- Job: roof and divider of a drone's battery space, and carrier for the sensors above it. 8,000 a year, outdoors.
- Datum: hull seam z = 0, centreline x = 0, rear +y; mm.
- Two packs slide in from the rear, centred at x = ±33, with 14 between them, or 13.3 at the grip ridges near their rear ends. Their 4 wide guide ribs reach z = 106.6.
- Front support: ledge at z = 107, screws at (±30, -61). Rear support: hull roof at z = 16, screw from below at (0, 112).
- Above: cover screws (±50, -60) and (±50, 52), seats at z = 135; circuit board screws (±33, ±33), seats at z = 115.
- Thread-forming screws: 2.2 × 6.5 for the circuit board, 2.9 × 9.5 for cover, ledge and rear support.
- 8 mm cameras, each with a flat, at (±68, 64, 120) looking sideways and (±42, 83, 120) looking rearward.
- 24 × 12 rangers at (±66.2, -14, 120) and (0, 80.6, 120).
- A quarter-turn lock bar pivots on an M3 screw at (0, 127, 61.3) and needs end stops within 5.5 radius. The packs pull it with 80 N.

One piece has to hold the sensors in place and also take the lock's pull, so I join deck and divider in a single moulding. Glass-filled nylon gives the stiffness and holds both thread-forming screws and a melted-in M3 insert.

The deck is an open tray with 1.6 mm walls. Below it a web, 3.8 mm thick at the top and 1.9 mm at the foot, runs between the packs and ends in a post 13.2 mm wide at the top, which just fits between the packs' grip ridges. The post carries the lock's 80 N down to the rear screw and up into the deck. Pockets from behind keep it from being a thick lump that would sink. The four bosses for the cover's screws need such a hollow too: below their 11 mm pilot holes they would otherwise be solid, about 7 mm thick on a 1.6 mm floor, and would sink or form voids. So each has a 4 mm core from below, up to z = 122, which leaves a 1.5 mm wall round it and 2 mm under the pilot hole.

Rails 2.3 mm deep under the deck guide each pack's rib. They are close at the front, where the plug enters, and looser behind. A thin tongue reaches forward onto the ledge. Two raised 45° sectors round the insert stop the lock bar. Camera and ranger seats stand out from the walls, so the mould needs slides there and at the post.

The model, in CadQuery:

```python
"""Battery bay. The sensor deck over the batteries and the spine between them."""

import math
import cadquery as cq

WALL = 1.6
CLEAR = {2: 2.4, 2.2: 2.6, 2.5: 2.9, 2.9: 3.3, 3: 3.4, 4: 4.3}  # clearance holes
PILOT = {2.2: 1.75, 2.9: 2.3}  # holes for thread-forming screws
SHELL_DRAFT = 0.6
TOWER_REAR = -48
TOWER_TOP = 132
HULL_TOP = 16
DECK_Z = 107
DECK_HALF = 65.6
DECK_REAR = 80
DECK_SCREWS = [(x, -61) for x in (-30, 30)]
TOP_SCREWS = [(x, y) for x in (-50, 50) for y in (-60, 52)]
TOP_SEAT = 137
SPINE_FRONT, SPINE_END, SPINE_SCREW = -46, 127, (0, 112)
HUB_AT = (0, 0, 115)
HUB_HOLES = [(x, y) for x in (-33, 33) for y in (-33, 33)]
EYE_D = 8
RANGER = (24, 12)
BARREL_FLAT = 1
DECK_EYES = [((s * 68, 64, 120), (s, 0, 0)) for s in (-1, 1)] + [((x, 83, 120), (0, 1, 0)) for x in (-42, 42)]
DECK_RANGERS = [((s * 66.2, -14, 120), (s, 0, 0)) for s in (-1, 1)] + [((0, 80.6, 120), (0, 1, 0))]
PACK_AT = (33, 41, 61.3)
RIB_HALF = 2
DOG_R = 5.2
DOG_H = 1.8
DOG_ANGLE = 45
Z = cq.Vector(0, 0, 1)


def tan(degrees):
    return math.tan(math.radians(degrees))


def outline(corners, inset=0):
    """A closed wire through corners (x, y) or (x, y, radius), moved inward by inset."""
    points = [cq.Vector(c[0], c[1], 0) for c in corners]
    hand = math.copysign(1, sum(a.cross(b).z for a, b in zip(points, points[1:] + points[:1])))
    turns = []
    for k, corner in enumerate(corners):
        into = (points[k] - points[k - 1]).normalized()
        out = (points[(k + 1) % len(points)] - points[k]).normalized()
        mitre = Z.cross(into + out) * (1 / (1 + into.dot(out)))
        tip, side = points[k] + mitre * (inset * hand), math.copysign(1, into.cross(out).z)
        if len(corner) > 2 and corner[2]:
            radius = max(corner[2] - inset * side * hand, 0.3)
            centre = tip + mitre * (radius * side)
            turns.append([centre - way * (radius * side) for way in (Z.cross(into), mitre.normalized(), Z.cross(out))])
        else:
            turns.append([tip])
    edges = []
    for turn, following in zip(turns, turns[1:] + turns[:1]):
        if len(turn) > 1:
            edges.append(cq.Edge.makeThreePointArc(*turn))
        edges.append(cq.Edge.makeLine(turn[-1], following[0]))
    return cq.Wire.assembleEdges(edges)


def rect(x0, x1, y0, y1, radius=0):
    return [(x0, y0, radius), (x1, y0, radius), (x1, y1, radius), (x0, y1, radius)]


def oblong(length, width):
    return rect(-length / 2, length / 2, -width / 2, width / 2, min(length, width) / 2 - 0.1)


def both_sides(half):
    return half + [(-c[0], *c[1:]) for c in reversed(half)]


def drafted(corners, z0, z1, draft=1, inset=0):
    """The outline drawn from z0 to z1, narrowing by the draft."""
    ends = [outline(corners, inset + abs(z - z0) * tan(draft)).moved(cq.Location((0, 0, z))) for z in (z0, z1)]
    return cq.Solid.makeLoft(ends, True)


def pegs(points, d, z0, z1, draft=1):
    """Rounds from z0 up to z1, d across at z0, narrowing by the draft."""
    height = z1 - z0
    cone = cq.Solid.makeCone(d / 2, d / 2 - height * tan(draft), height)
    return cq.Workplane("XY", origin=(0, 0, z0)).pushPoints(points).eachpoint(lambda loc: cone.moved(loc), True)


def facing(at, way):
    """The place of a seat at a point, with its x level."""
    return cq.Location(cq.Plane(at, (-way[1], way[0], 0), way))


def level(z):
    return cq.Workplane("XY", origin=(0, 0, z))


DECK_PLAN = both_sides([(DECK_HALF, TOWER_REAR - 1.2), (DECK_HALF, DECK_REAR, 12)])


def rails(y0, y1):
    """A pair for each pack's rib: flared at the mouth, and close at the front, where the plug enters."""
    inner = [(0.1, y0), (0.1, y0 + 20), (0.3, y0 + 26), (0.3, y1 - 12), (3.3, y1)]
    profile = inner + [(play + 1.5, y) for play, y in reversed(inner)]
    return [[(s * PACK_AT[0] + k * (RIB_HALF + play), y) for play, y in profile] for s in (-1, 1) for k in (-1, 1)]


def eye_seat(depth, d):
    """A raised seat for a stereo camera, not yet bored."""
    return (
        cq.Workplane("XZ")
        .polyline([(0, 0), (6.4, 0), (d / 2, -depth), (0, -depth)])
        .close()
        .revolve(360, (0, 0, 0), (0, 1, 0))
        .faces(">Z")
        .edges()
        .fillet(1)
        .val()
    )


def barrel(d, z0, z1, draft):
    """A round bore from z0 down to z1, with a flat."""
    height = z0 - z1
    cone = cq.Solid.makeCone(d / 2, d / 2 - height * tan(draft), height, cq.Vector(0, 0, z0), cq.Vector(0, 0, -1))
    return cq.Workplane(obj=cone).intersect(drafted(rect(-d, d, BARREL_FLAT - d / 2, d), z0, z1, draft)).val()


def spine_hollows():
    """The slope of the spine's tail, the pockets in its post, and the hole for the lock's insert."""
    slope = (
        cq.Workplane("YZ")
        .polyline([(DECK_REAR - 0.4, DECK_Z), (SPINE_END + 2, DECK_Z - 9), (SPINE_END + 2, DECK_Z + 1), (DECK_REAR - 0.4, DECK_Z + 1)])
        .close()
        .extrude(8, both=True)
        .val()
    )
    mouth = cq.Workplane("XZ", origin=(0, SPINE_END, PACK_AT[2])).circle(2).extrude(4).val()
    core = cq.Solid.makeCone(1.9, 1.9 - 17 * tan(0.6), 17, cq.Vector(0, SPINE_END, PACK_AT[2]), cq.Vector(0, -1, 0))
    pockets = [
        (rect(-3.9, 3.9, HULL_TOP + 10, PACK_AT[2] - 5.6, 1.5), 17),
        (rect(-4.3, 4.3, PACK_AT[2] + 5.6, DECK_Z - 11, 1.5), 17),
        (rect(-3.6, 3.6, HULL_TOP + 2, HULL_TOP + 8.2, 1.5), 11.5),
    ]
    back = cq.Location(cq.Plane((0, SPINE_END, 0), (1, 0, 0), (0, -1, 0)))
    return [slope, mouth, core] + [drafted(p, 0, depth).moved(back) for p, depth in pockets]


def deck_room():
    return drafted(both_sides([(DECK_HALF, TOWER_REAR - 6), DECK_PLAN[1]]), TOWER_TOP, DECK_Z + WALL, 1, inset=WALL)


floor, post = DECK_Z + WALL, rect(-6.6, 6.6, SPINE_END - 20, SPINE_END + 1, 2)

# the post, cut flat at the spine's end, and the deck's walls
part = cq.Workplane(obj=drafted(post, DECK_Z, HULL_TOP, SHELL_DRAFT))
part = part.cut(cq.Workplane("XY", origin=(0, SPINE_END, HULL_TOP - 1)).box(20, 10, 100, centered=(True, False, False)))
part = part.union(drafted(DECK_PLAN, TOWER_TOP, DECK_Z))

# seats for the cameras and rangers
seat = eye_seat(4, 15)
for at, way in DECK_EYES:
    part = part.union(seat.moved(facing(at, way)))
seat = drafted(oblong(*RANGER), -1.6, 0, 10, inset=-3)
for at, way in DECK_RANGERS:
    part = part.union(seat.moved(facing(at, way)))
part = part.cut(deck_room())

# the front of the floor, the spine and the rails
part = part.union(drafted(rect(-56, 56, -69, TOWER_REAR + 4, 3), floor, DECK_Z))
part = part.union(drafted(rect(-1.9, 1.9, SPINE_FRONT, SPINE_END - 17.5), DECK_Z, HULL_TOP, SHELL_DRAFT))
for hollow in spine_hollows():
    part = part.cut(hollow)
for rail in rails(TOWER_REAR + 6, DECK_REAR - 4):
    part = part.union(drafted(rail, DECK_Z + 0.5, DECK_Z - 2.3))

# bosses and screw holes
part = part.union(pegs(TOP_SCREWS, 7, floor, TOP_SEAT - 2, 0.6))
part = part.union(pegs(HUB_HOLES, 5.2, floor, HUB_AT[2]))
part = part.cut(level(TOP_SEAT - 13).pushPoints(TOP_SCREWS).circle(PILOT[2.9] / 2).extrude(11))
part = part.cut(pegs(TOP_SCREWS, 4, DECK_Z, TOP_SEAT - 15, 0.6))  # cores from below, which stop 2 short of the pilot holes
part = part.cut(level(floor).pushPoints(HUB_HOLES).circle(PILOT[2.2] / 2).extrude(HUB_AT[2] - floor))
part = part.cut(level(DECK_Z).pushPoints(DECK_SCREWS).circle(CLEAR[2.9] / 2).extrude(WALL))
part = part.cut(level(HULL_TOP).pushPoints([SPINE_SCREW]).circle(PILOT[2.9] / 2).extrude(8.6))

# two opposite dogs for the lock
s, c = math.sin(math.radians(DOG_ANGLE / 2)), math.cos(math.radians(DOG_ANGLE / 2))
for inner, outer in ((2.6, DOG_R), (-2.6, -DOG_R)):
    part = part.union(
        cq.Workplane("XZ", origin=(0, SPINE_END, PACK_AT[2]))
        .moveTo(-inner * s, inner * c)
        .threePointArc((0, inner), (inner * s, inner * c))
        .lineTo(outer * s, outer * c)
        .threePointArc((0, outer), (-outer * s, outer * c))
        .close()
        .extrude(-DOG_H)
    )

# bores for the cameras and rangers
bore = barrel(EYE_D + 0.2, 1, -6, 0.5)
for at, way in DECK_EYES:
    part = part.cut(bore.moved(facing(at, way)))
bore = drafted(oblong(*RANGER), 1, -4, 0.5, inset=-0.1)
for at, way in DECK_RANGERS:
    part = part.cut(bore.moved(facing(at, way)))

result = part
```
